Each arm of our quadcopter is an 18 mm laminate tube, 1.5 mm wall, held at its root between two body plates. Design the lower half of that grip; 1,200 a year.

Datum: the tube axis, at the middle of the grip. The bottom plate's upper face lies 12.5 mm below it. The plate lobe ends 14 mm outboard, where it is 29 mm wide, and widens inboard; a heat sink begins 18 mm inboard. The plate has 2.7 mm holes at -10, 0 and +10 mm along the tube and 12 mm either side, plus a 9 mm hole at the centre. The upper half has matching 2.7 mm holes and ends 0.2 mm above the axis.

The tube has a 3.2 mm cross hole at the centre, for stopping it from turning. Its bore carries wires, so nothing may enter it. Peak thrust is 53 N upward, 221 mm outboard.

The thrust puts 53 x 0.221 = 11.7 N m on the grip. Over 28 mm of length the load peaks at 6 x 11,700 / 28² = 90 N/mm, or 5 MPa across the 18 mm tube, which laminate can bear. So the block is 28 mm long and as wide as the lobe's end.

It is milled from 6061. The top stops 0.2 mm below the axis, which leaves 0.4 mm between the halves, so they close on the tube before they meet.

Six holes are tapped M2.5 right through and take screws from both plates. They leave 1.75 mm to the bore and 1.25 mm to the outside; M3 would thin the outer wall to 1 mm. A central M3 thread takes a 5 mm screw from below, which enters the tube's cross hole and ends flush with its bore. Both mouths of the seat are chamfered 0.5 mm, so no sharp edge bites where the tube bends most.

CAD program (CadQuery, mm):

```python
"""Lower clamp."""

import cadquery as cq

M25 = 2.5
M3 = 3
GAP = 25
LOBE_W = 29
TUBE_D = 18
CLAMP_L, CLAMP_R, CLAMP_GAP, CLAMP_MOUTH = 28, 2.5, 0.4, 0.5
CLAMP_H = (GAP - CLAMP_GAP) / 2
CLAMP_SCREWS = [(x, y) for x in (-10, 0, 10) for y in (-12, 12)]
screw_d = M25

# tube bore along X, flared at both mouths
bore = (
    cq.Workplane("XY")
    .polyline([
        (-CLAMP_L / 2, 0),
        (-CLAMP_L / 2, TUBE_D / 2 + CLAMP_MOUTH),
        (-CLAMP_L / 2 + CLAMP_MOUTH, TUBE_D / 2),
        (CLAMP_L / 2 - CLAMP_MOUTH, TUBE_D / 2),
        (CLAMP_L / 2, TUBE_D / 2 + CLAMP_MOUTH),
        (CLAMP_L / 2, 0),
    ])
    .close()
    .revolve(360, (0, 0), (1, 0))
)

half = (
    cq.Workplane("XY", origin=(0, 0, -GAP / 2))
    .rect(CLAMP_L, LOBE_W)
    .extrude(CLAMP_H)
    .edges("|Z")
    .fillet(CLAMP_R)
    .cut(bore)
)
half = (
    half.copyWorkplane(cq.Workplane("XY"))
    .pushPoints(CLAMP_SCREWS)
    .hole(screw_d)
    .pushPoints([(0, 0)])
    .hole(M3)
)

result = half
```
